- Job: stiffen an angle-shaped leg that carries a portal's foot and is anchored to the floor.
- The leg is bent from 10 mm plate, 140 wide, with an inside radius of 12. Datum: the outer faces of its upright and its sole. The upright is 215 high, the sole reaches 95 out.
- M10 bolts sit in the upright at 150 and 195 high, M16 anchors in the sole at 65 out, all 42 to either side of the middle.
- A conveyor frame runs over the sole. Its near face is 50 out from the datum and its lower edge is 100 above the floor.
- Load: 1.5 kN of weight on the leg, and knocks from forklifts.
- Yearly need: 24.

The bend alone would carry the weight: 1,500 N x 85 mm over 2,333 mm3 is 55 MPa. The gusset is there for the knocks, which try to open or close the angle.

It is a triangle of 10 mm S235, laser-cut, welded in the leg's middle plane between the bolts and painted with the leg. It reaches 87 mm out and 125 mm up. The conveyor frame sets that height: where the frame's face stands, 50 mm out, the sloping edge is 75 mm above the floor, 25 below the frame. A gusset 195 mm high would be at 113 mm there and run into it.

The inner corner is cut off from 24 to 24 mm, so the plate clears the bend's radius and seats on the two flats. Both tips end in 8 mm lands, since a sharp point would burn away in welding.

The model, in CadQuery:

```python
"""Inner gusset."""

import cadquery as cq

BEND_R = {2: 2, 4: 5, 5: 5, 6: 8, 10: 12}  # inside radius by thickness
LEG_T = 10
LEG_REACH = 95
INNER_GUSSET_H = 125
GUSSET_LAND = 8

height = INNER_GUSSET_H

reach, corner = LEG_REACH - GUSSET_LAND, LEG_T + BEND_R[LEG_T] + 2

result = (
    cq.Workplane("XY")
    .polyline(
        [
            (corner, LEG_T),
            (reach, LEG_T),
            (reach, LEG_T + GUSSET_LAND),
            (LEG_T + GUSSET_LAND, height),
            (LEG_T, height),
            (LEG_T, corner),
        ]
    )
    .close()
    .extrude(LEG_T / 2, both=True)
)
```
